Between the upper shell and the lower skirt of a robotic mower runs a trim band. Design its right-hand piece, just behind the drive wheel. Datum: the ground under the drive axle's middle; x left (so this side is negative), y aft, z up.

- Shell above: its lower edge rises from z = 176 at y = 122 by 0.045 mm per mm aft.
- Skirt inside: its wall stands near x = -168 and ends at z = 168. Two bosses at (-152, 150) and (-152, 215) end at z = 169, cored for 3.5 x 13 mm screws put in from above.
- Silver tail band behind: the middle of the joint leans from (y 233, z 180.7) to (y 267.6, z 141). Leave a gap of 0.5 mm along y.
- The wheel's tread comes back to y = 118. Shell, skirt and bands float on the chassis together, and can shift 7 mm toward it.
- The outside must stay within x = -200. No screw may show.
- Sun, rain, shrubs. 20,000 a year.

The band hides the seam between shell and skirt, so it has to hang outside the skirt while its screws stay inside. Two lugs, 3 mm thick at the screws and 15 mm wide at their tips, reach inward over the skirt's top edge to the bosses. They grow to about 3.6 by 20 mm at the skin. Once the shell is on, nobody sees them.

It is moulded in grey ASA, coloured through, which needs no paint outdoors. The skin is 3 mm thick, but under 2 at its lower rear corner, where it makes way for the skirt. It is about 42 mm high in front and 39 at the rear. It starts at y = 123, at least 14 mm from the round tread, or 7 when shell and skirt shift forward, and keeps 0.3 mm below the shell's rising edge.

The lugs' screw slots are open at their inner ends. So the part draws sideways in a plain two-part mould, lugs included, with no slide. The open slots also forgive some error across the mower.

Five shallow flutes, 11 mm wide along y (8.4 square across) and 0.4 mm deep, lean with the rear edge. They are decoration.

CAD program (CadQuery, mm):

```python
"""Right band."""

import math
import cadquery as cq
from cadquery import Vector

CLEAR = 4.0
WALL = 3.0
GAP = 0.5  # between panels
HEM = (122, 176, 0.045)  # the shell's rear edge: y, z and its rise toward the tail
SKIRT_TOP = 168
SKIRT_PLAN = [(170, 100, 0), (168, 268, 30), (151, 330, 25), (124, 372, 25), (70, 402, 30), (0, 408, 30)]  # the skirt's wall at its lower edge
BAND_PLAN = [(189.5, 100, 0), (184.5, 215, 40), (164.5, 310, 30), (138.5, 391.5, 40), (69.5, 431.5, 30), (0, 436.5, 30)]
BAND_LOW = [(182, 100, 0), (177, 213, 40), (159, 307, 30), (132, 383, 40), (67, 422, 30), (0, 427, 30)]
BAND_HEIGHT, BAND_SPLIT = 37, ((233, 182), (268, 141))  # the middle of the gap to the silver tail band, to about 1 mm, (y, z) at top and bottom
BAND_SEAT = SKIRT_TOP + 1
FLUTES = (5, 22, 11, 0.4)  # on the grey bands: number, pitch and width along y, depth
SIDE_BAND_SCREWS = [(152, 150), (152, 215)]


def both(half):
    """A closed outline from its left half, corner by corner: (x, y, z, blend)."""
    return [*half, *[(-x, *rest) for x, *rest in reversed(half) if x]]


def level(z, half):
    """The same at one height, from (x, y, blend)."""
    return both([(x, y, z, r) for x, y, r in half])


def facing(points):
    return sum((a.cross(b) for a, b in zip(points, points[1:] + points[:1])), Vector()).normalized()


def inset(rings, wall):
    """The corners of all rings, moved into the body by wall, square to every face that meets there."""
    net = [[Vector(*c[:3]) for c in ring] for ring in rings]
    turn = math.copysign(1, facing(net[0]).dot(sum(net[-1], Vector()) - sum(net[0], Vector())))
    moved = []
    for i, ring in enumerate(net):
        cap = facing(ring) * (turn if i else -turn) if i in (0, len(net) - 1) else None
        moved.append([])
        for j, p in enumerate(ring):
            normals = [(((ring[(j + b) % len(ring)] - p) * b).cross((net[i + a][j] - p) * a) * turn).normalized()
                       for a in (-1, 1) for b in (-1, 1) if 0 <= i + a < len(net)]
            normals += [cap] * 50 if cap is not None else []
            axes = [Vector(1, 0, 0), Vector(0, 1, 0), Vector(0, 0, 1)]
            u, v, w = (sum((n * n.dot(e) for n in normals), e * 0.01) for e in axes)
            push = sum(normals, Vector()) * -wall
            step = Vector(push.dot(v.cross(w)), u.dot(push.cross(w)), u.dot(v.cross(push))) * (1 / u.dot(v.cross(w)))
            if cap is not None:
                step = step - cap * (step.dot(cap) + wall)
            moved[-1].append(p + step)
    return moved


def blend(a, p, b, length):
    """Where the blend of the corner p leaves its two sides."""
    return [p + (q - p) * min(length / (q - p).Length, 0.48) for q in (a, b)]


def outline(corners):
    """A wire of straights and arcs, from (start, corner, end) of each blend."""
    edges = []
    for (a, p, b), (c, _, _) in zip(corners, corners[1:] + corners[:1]):
        if a != b:
            edges.append(cq.Edge.makeBezier([a, p, b]))
        edges.append(cq.Edge.makeLine(b, c))
    return cq.Wire.assembleEdges(edges)


def form(rings, wall=0.0):
    """A solid lofted through rings of corners (x, y, z, blend), less wall all round (more, if negative).
    The first and last ring are flat."""
    wires = []
    for ring, points in zip(rings, inset(rings, wall)):
        up, row = facing(points), []
        for j, p in enumerate(points):
            a, b = points[j - 1], points[(j + 1) % len(points)]
            bend = math.copysign((p - a).getAngle(b - p), (p - a).cross(b - p).dot(up))
            start, end = blend(a, p, b, ring[j][3] and max(ring[j][3] - wall * math.tan(bend / 2), 0.5))
            row.append((start, p, end))
        wires.append(outline(row))
    return cq.Workplane(obj=cq.Solid.makeLoft(wires, True))


def grown(ring, by):
    """A flat ring, wider all round."""
    points, out = [Vector(*c[:3]) for c in ring], []
    up = facing(points)
    for j, p in enumerate(points):
        m, n = (v.normalized().cross(up) for v in (p - points[j - 1], points[(j + 1) % len(points)] - p))
        reach = by / (1 + m.dot(n))
        out.append((*(p + (m + n) * reach).toTuple(), ring[j][3] and max(ring[j][3] + reach * m.cross(n).dot(up), 0.5)))
    return out


def across(x0, x1, side):
    """A side outline (y, z), drawn from x0 to x1."""
    return cq.Workplane("YZ", origin=(x0, 0, 0)).polyline(side).close().extrude(x1 - x0)


def hem_z(y):
    return HEM[1] + (y - HEM[0]) * HEM[2]


def tab(x, y, z, length, width):
    """A drafted lug with an open slot, so that the mould needs no slide: the screw stands at (x, y, z), on its upper face."""
    r, end, flare = CLEAR / 2, -6, 0.2
    lug = (
        cq.Workplane("YZ", origin=(x + end, y, z - WALL / 2))
        .rect(width, WALL + 2 * end / 95)
        .workplane(offset=length - end)
        .rect(width + length / 6, WALL + 2 * length / 95)
        .loft(ruled=True)
    )
    floor = cq.Workplane("XY", origin=(x, y, z - WALL - 1))
    slot = floor.polyline([(0, -r), (0, r), (end - 1, r + flare), (end - 1, -r - flare)]).close().extrude(WALL + 2)
    hole = floor.circle(r).extrude(WALL + 2)
    return lug.cut(slot).cut(hole)


def band_ring(plan, below, by=0.0):
    return both([(x, y, hem_z(y) - below, r) for x, y, _, r in grown(level(0, plan), by)[:len(plan)]])


def band_form(d):
    """The band round the tail, solid; it rises with the shell's edge."""
    foot = [(x - 16, y - 5 * (y > 200) - 22 * (y > 350), r) if x else (0, y - 27, r) for x, y, r in BAND_LOW]
    return form([band_ring(foot, BAND_HEIGHT + 7), band_ring(BAND_LOW, BAND_HEIGHT), band_ring(BAND_PLAN, 3), band_ring(BAND_PLAN, -20, 0.1)], d)


def band_zone():
    """What belongs to the left grey band, ahead of the silver one."""
    (y0, z0), (y1, z1) = BAND_SPLIT
    split, top = y0 - GAP / 2, lambda y: hem_z(y) - 0.3
    return across(0, 220, [(split, top(split)), (split + (y1 - y0) / (z1 - z0) * (120 - z0), 120), (134, 120), (123, top(123))])


def band_room():
    """What the skirt needs."""
    return form([grown(level(110, SKIRT_PLAN), -0.5), grown(level(SKIRT_TOP, SKIRT_PLAN), -1.5)])


def flutes():
    """They lean as the silver band's end does."""
    ((y0, z0), (y1, z1)), (count, pitch, width, depth) = BAND_SPLIT, FLUTES
    core = band_form(depth)
    stripes = []
    for k in range(count):
        y = y0 - pitch * (k + 0.5)
        side = [(y + run + (y1 - y0) * share, z0 + (z1 - z0) * share)
                for run, share in ((0, -0.3), (-width, -0.3), (-width, 1.4), (0, 1.4))]
        stripes.append(across(100, 220, side).cut(core))
    return stripes


def make_left_band():
    band = band_form(0).intersect(band_zone())
    for flute in flutes():
        band = band.cut(flute)
    hollow = band_form(WALL)
    for x, y in SIDE_BAND_SCREWS:
        hollow = hollow.cut(tab(x, y, BAND_SEAT + WALL, 45, 15))  # lugs
    band = band.cut(hollow).cut(band_room())
    # A flat on the outermost spot, where the mould's gate is cut off
    gate = band.val().BoundingBox().xmax - 0.3
    return band.cut(cq.Workplane("YZ", origin=(gate, 0, 0)).rect(1800, 1800).extrude(5))


result = make_left_band().mirror("YZ")
```
